Each solenoid coil needs two identical end pieces to carry flux between its outer shell and the tube in its middle; 80,000 pieces a year in all.

The shell is a rolled steel sleeve, 38.2 mm inside and 2 mm thick, with an open seam. The ends must hold in it by themselves until the whole coil is moulded in plastic. The finished coil slides over a 20 mm tube and has a 20.2 mm bore. Inside the tube runs an armature with about 180 mm² of iron, and the ends should not choke the flux before it does.

One end of the coil bears on a hexagonal steel collar, 24 mm across flats, and earths the valve through it. On the other end a brass earth blade is soldered.

Flux leaves the disc through the rim of its hole, so thickness is what counts. At 4 mm the rim offers π × 20.2 × 4 = 254 mm², more than the armature's 180. A 2 mm sheet would give 127 and choke first.

At this volume the disc is pierced and blanked in one stroke from S235 strip, a plain ring with nothing to orient. The outside is 38.28 mm, 0.08 over the shell's bore. The shell's open seam lets it spring over the disc and grip it until moulding. The hole is 20.2 mm, level with the coil's bore, so the gap to the tube stays at 0.1 mm a side.

Tin plating lets the earth blade be soldered on and keeps the face against the collar conductive.

CAD program (CadQuery, mm):

```python
"""Yoke disc."""

import cadquery as cq

COIL_BORE = 20.2
SHELL_BORE = 38.2
DISC_D, DISC_T = SHELL_BORE + 0.08, 4  # the yoke's ends

outside = DISC_D
inside = COIL_BORE
length = DISC_T

sleeve = cq.Workplane("XY").circle(outside / 2).circle(inside / 2).extrude(length)

result = sleeve
```
